- Grip on the tiller by which one person leads a 400 kg powered robot. There is one on each side of the stem, 600 a year in all.
- The stem is a 40 x 50 mm box tube with 5 mm corner radii. The loop joins its 40 mm wide side, which has 30 mm of flat.
- A button housing sits on the stem's top end, which is the datum. Stay at least 5 mm below it, and within the 226 mm of stem that is straight.
- Hands may be gloved, and hold it from above or from the side.
- Load: 300 N forward or back at the outer end.
- Indoor use; the surface must be smooth to the hand.

A closed loop gives the hand several places to hold and has no free end to catch on things. Tube of 28 mm fills the palm and still lands on the stem's 30 mm flat, so the weld runs on a plane face.

The bend radius is 57 mm, about twice the tube's diameter. It leaves 114 - 28 = 86 mm clear between the legs, enough for a glove. The legs slope down 18 degrees going outward, and the loop reaches 169 mm from the stem.

With 300 N at the tube's centre line, 155 mm out, one leg alone would see 46.5 N m. In a 2 mm wall that is 47 MPa, and there are two legs, so plain S235 is ample.

Both ends are bent with 6 mm to spare and milled together to one plane, so they sit on the stem without a gap. The loop is flat, so the same piece turned over fits the other side.

The model, in CadQuery:

```python
"""Handle loop. The stem's side is the plane x = 0; the upper leg leaves it at the origin. y points up along the stem, whose top end lies at y = 26."""

import math
import cadquery as cq

STEM = (40, 50)
LOOP_D = 28
LOOP_WALL = 2
LOOP_R = 57
LOOP_CENTRE_Y = 123
LOOP_SLOPE = 18


def sin(angle):
    return math.sin(math.radians(angle))


def cos(angle):
    return math.cos(math.radians(angle))


LOOP_LEGS = tuple((LOOP_CENTRE_Y - STEM[1] / 2 + s * LOOP_R * sin(LOOP_SLOPE)) / cos(LOOP_SLOPE) for s in (1, -1))
LOOP_STOCK = 6  # on each leg, milled off in the plane of the stem's side

way = cq.Vector(cos(LOOP_SLOPE), -sin(LOOP_SLOPE), 0)
path = (
    cq.Workplane(cq.Plane((0, 0, 0), way, (0, 0, 1)))
    .moveTo(-LOOP_STOCK, 0)
    .lineTo(LOOP_LEGS[0], 0)
    .threePointArc((LOOP_LEGS[0] + LOOP_R, -LOOP_R), (LOOP_LEGS[0], -2 * LOOP_R))
    .lineTo(LOOP_LEGS[0] - LOOP_LEGS[1] - LOOP_STOCK, -2 * LOOP_R)
)
stock = cq.Workplane("YZ").rect(4 * LOOP_CENTRE_Y, 2 * LOOP_D).extrude(-4 * LOOP_STOCK)
loop = (
    cq.Workplane(cq.Plane(way * -LOOP_STOCK, (0, 0, 1), way))
    .circle(LOOP_D / 2)
    .circle(LOOP_D / 2 - LOOP_WALL)
    .sweep(path)
    .cut(stock)
)

result = loop
```
